This is the last gear and output shaft of a small servo, turning 180 degrees with up to 4.5 N m, while a horn pushes it sideways with 225 N. Heights count from the lower bearing's underside: that 6 x 10 x 2.5 mm bearing sits on a fixed post, an equal one in the cover begins at 9.95 mm, a shaft seal of 0.5 mm cord in a 6.8 mm housing follows it, the cover ends at 13.45, and the horn (25-tooth spline, 5.9 mm across, M3 screw) needs the 4 mm above. An 11-tooth pinion (module 0.5, 20 degrees, shift +0.55) drives it at 11.0 mm centres, with teeth from 1.45 to 6.65, where its own 14.7 mm wheel begins, and a ceiling at 6.75; a 2 x 6 mm stop pin 5.8 mm off the axis, for which an arc track is cut into that ceiling up to 9.55, and a sensor key 4 mm wide ride along, and 5,000 are made a year.

Torque, side load and seal all meet on one axis, so gear, journal and spline are a single piece of 16MnCr5: turned, hobbed, spline broached, case-hardened below the horn's thread, and ground at the journal.

Centres of 11.0 mm at module 0.5 make 44 teeth in all, so this gear has 33. It is 6.15 mm wide, which leaves 0.4 under the ceiling and 0.3 under the pinion's wheel, whose rim clears the 6.8 mm collar by 0.25. The lower bearing goes into a recess in its underside, pressed by its outer ring, because the post holds the inner one. Above the recess is the slot for the sensor's key.

The journal of 5.99 mm squeezes the seal by 19% and ends in a 20 degree cone that leads the ring on. A groove 5.1 mm across and 0.4 wide lets the broach run out below the spline. With the M3 thread inside, it is the shaft's weakest section: 4,500 N mm / 22.9 mm³ = 196 MPa in torsion.

CAD program (FreeCAD, mm):

```python
"""Output gear. Gear, journal and spline in one; z = 0 is the gear's underside, 0.2 above the lower bearing's, and the stop pin stands behind the tooth on +x.

The constants that end in _z count from the case's bottom, 24.55 below the lower bearing's underside.
"""

import math
import FreeCAD as App
import Part
from FreeCAD import Vector

slow_backlash = 0.015
pressure_angle = 20
output_teeth = (0.5, 33, -0.55, 16.8, slow_backlash)  # module, count, shift, tip_d, backlash
output_z, output_t, tip_z = 24.75, 6.15, 42
collar_d, collar_top_z, collar_blend, journal_d, journal_top_z = 6.8, 34.4, 0.5, 5.99, 37.6
spline_count, spline_d, spline_root_d, spline_land, spline_chamfer = 25, 5.9, 5.2, 0.1, 0.4  # 25T servo spline
runout_d, runout_w = 5.1, 0.4  # groove inside the cover's upper end, where the spline's broach runs out
horn_thread, horn_pitch, horn_thread_l, horn_drill_l, horn_sink_d = 3, 0.5, 5, 6.2, 3.5  # M3 horn screw
bearing_d = 10
bearing_w = 2.5
ring_relief_d = 8.8
lower_bearing_z = 24.55
ring_relief = 0.15
bearing_press = 0.01
stop_pin_r = 5.8
stop_pin_depth = 3.2
stop_hole_d = 1.98
coupling_l = 5.2
coupling_w = 4
slot_h = 2.8
bearing_seat_d = bearing_d - bearing_press
spline_z = journal_top_z + runout_w
slot_z = lower_bearing_z + bearing_w + ring_relief
seat_lead_in = 0.3
seal_lead_angle, journal_lead_l, journal_lead_r = 20, 0.2, 0.1
journal_lead = journal_lead_l * math.tan(math.radians(seal_lead_angle))


def polar(r, angle, z=0):
    return Vector(r * math.cos(angle), r * math.sin(angle), z)


def coupling_plan(z=0):
    r = coupling_w / 2
    x = coupling_l / 2 - r
    return Part.Face(Part.Wire([
        Part.LineSegment(Vector(-x, -r, z), Vector(x, -r, z)).toShape(),
        Part.Arc(Vector(x, -r, z), Vector(x + r, 0, z), Vector(x, r, z)).toShape(),
        Part.LineSegment(Vector(x, r, z), Vector(-x, r, z)).toShape(),
        Part.Arc(Vector(-x, r, z), Vector(-x - r, 0, z), Vector(-x, -r, z)).toShape(),
    ]))


def gear_plan(module, count, shift, tip_d, backlash):
    """Involute spur teeth with round roots, one of them on +x."""
    pressure, step = math.radians(pressure_angle), 2 * math.pi / count
    pitch_r = module * count / 2
    base_r, tip_r = pitch_r * math.cos(pressure), tip_d / 2
    working_r = pitch_r - module * (1 - shift)
    root_r, foot_r = working_r - module / 4, max(working_r, base_r)

    def flank(r, side, middle):
        roll = math.acos(min(1, base_r / r))
        at_pitch = (math.pi / 2 + 2 * shift * math.tan(pressure) - backlash / module) / count
        half_tooth = at_pitch + math.tan(pressure) - pressure - math.tan(roll) + roll
        return polar(r, middle + side * (step / 2 - half_tooth))

    def involute(side, middle):
        points = [flank(foot_r + (tip_r - foot_r) * (k / 5) ** 2, side, middle) for k in range(6)]
        curve = Part.BSplineCurve()
        curve.interpolate(points if side > 0 else points[::-1])
        return curve.toShape()

    edges = []
    for i in range(count):
        gap = (i + 0.5) * step
        edges.append(involute(-1, gap))
        if foot_r > working_r:
            edges.append(Part.LineSegment(flank(foot_r, -1, gap), flank(working_r, -1, gap)).toShape())
        edges.append(Part.Arc(flank(working_r, -1, gap), polar(root_r, gap), flank(working_r, 1, gap)).toShape())
        if foot_r > working_r:
            edges.append(Part.LineSegment(flank(working_r, 1, gap), flank(foot_r, 1, gap)).toShape())
        edges.append(involute(1, gap))
        edges.append(Part.Arc(flank(tip_r, 1, gap), polar(tip_r, gap + step / 2), flank(tip_r, -1, gap + step)).toShape())
    return Part.Face(Part.Wire(edges))


def spline_points(z=0):
    """Corners of the 25T serration, with a tooth on +x; its flanks run on past the spline's crest."""
    step, tip, root = 2 * math.pi / spline_count, spline_land / journal_d, spline_land / spline_root_d
    tooth = [(journal_d, -tip), (journal_d, tip), (spline_root_d, step / 2 - root), (spline_root_d, step / 2 + root)]
    return [polar(d / 2, k * step + a, z) for k in range(spline_count) for d, a in tooth]


def drilled_hole(d, depth):
    """The room of a blind hole with its drill point, from z = 0 down."""
    point = 0.3 * d
    room = Part.makeCylinder(d / 2, depth, Vector(0, 0, -depth))
    return room.fuse(Part.makeCone(0, d / 2, point, Vector(0, 0, -depth - point)))


def tapped_hole(d, pitch, depth, drilled):
    """The room of a blind tapped hole, from z = 0 down."""
    core = (d - pitch) / 2
    point = core * math.tan(math.radians(20))
    room = Part.makeCylinder(d / 2, depth, Vector(0, 0, -depth))
    return room.multiFuse([
        Part.makeCylinder(core, drilled - depth, Vector(0, 0, -drilled)),
        Part.makeCone(0, core, point, Vector(0, 0, -drilled - point)),
    ])


def rim(part, z, d):
    """The circular edge of diameter d round the z axis, at height z."""
    return [e for e in part.Edges if isinstance(e.Curve, Part.Circle)
            and abs(e.Curve.Radius - d / 2) < 1e-4 and (e.Curve.Center - Vector(0, 0, z)).Length < 1e-4]


top, recess = tip_z - output_z, lower_bearing_z + bearing_w - output_z
gear = gear_plan(*output_teeth).extrude(Vector(0, 0, output_t))
gear = gear.fuse(Part.makeCylinder(collar_d / 2, collar_top_z - output_z)).removeSplitter()
gear = gear.makeFillet(collar_blend, rim(gear, output_t, collar_d))

journal_top = journal_top_z - output_z
lead_z = journal_top - journal_lead_l
journal = Part.makeCylinder(journal_d / 2, lead_z)
journal = journal.fuse(Part.makeCone(journal_d / 2, journal_d / 2 - journal_lead, journal_lead_l, Vector(0, 0, lead_z)))
journal = journal.makeFillet(journal_lead_r, rim(journal, lead_z, journal_d) + rim(journal, journal_top, journal_d - 2 * journal_lead))

runout = Part.makeCylinder(runout_d / 2, spline_z - output_z)

spline = Part.makeCylinder(spline_d / 2, tip_z - spline_z, Vector(0, 0, spline_z - output_z))
spline = spline.makeChamfer(spline_chamfer, rim(spline, top, spline_d))
corners = spline_points(spline_z - output_z)
serration = Part.Face(Part.makePolygon(corners + corners[:1])).extrude(Vector(0, 0, tip_z - spline_z))
spline = spline.common(serration)

gear = gear.multiFuse([journal, runout, spline]).removeSplitter()

# Seat of the lower bearing, slot for the coupling, stop pin's hole and horn thread
gear = gear.cut(Part.makeCylinder(bearing_seat_d / 2, recess))
gear = gear.makeChamfer(seat_lead_in, rim(gear, 0, bearing_seat_d))
gear = gear.cut(Part.makeCylinder(ring_relief_d / 2, recess + ring_relief))
gear = gear.cut(coupling_plan(slot_z - output_z).extrude(Vector(0, 0, slot_h)))
gear = gear.cut(drilled_hole(stop_hole_d, stop_pin_depth).translated(Vector(stop_pin_r, 0, output_t)))
gear = gear.cut(tapped_hole(horn_thread, horn_pitch, horn_thread_l, horn_drill_l).translated(Vector(0, 0, top)))
gear = gear.removeSplitter()
gear = gear.makeChamfer((horn_sink_d - horn_thread) / 2, rim(gear, top, horn_thread))

result = gear
Part.show(result)
```
